A dust scrubber blows its cleaned air out sideways through an elbow welded from short mitred pieces of tube. The elbow's mouth needs a proper end.

- The last piece is tube of 470 mm outside diameter and 2 mm wall. It is cut at 7.5°, so the cut face is square to the outlet.
- The end must be truly round and square to the outlet.
- Don't narrow the air's way.
- The machine's side is 85 mm beyond the cut face; stay inside it.
- Wet air with fine rock dust passes all day.
- 30 a year.

Cut at 7.5°, a 470 mm tube ends in an oval 474 mm long. A short straight ring of the same tube turns that into a round mouth, and leaves the bore at 466 mm.

The ring is 25 mm long: enough to hold square while it is welded, and 60 mm inside the machine's side. It is sawn square from the S235 tube that the elbow is made of, so there is no extra stock to buy and no rolling.

At the oval's long ends the two walls meet only edge to edge, so the weld has to fill the 2 mm step there. The load is next to nothing, and paint keeps the wet off.

The part in CadQuery (millimetres):

```python
"""Elbow sleeve."""

import cadquery as cq

DUCT = (470, 2)
SLEEVE_L = 25

diameter, wall = DUCT

result = (
    cq.Workplane("XY")
    .circle(diameter / 2)
    .circle(diameter / 2 - wall)
    .extrude(SLEEVE_L)
)
```
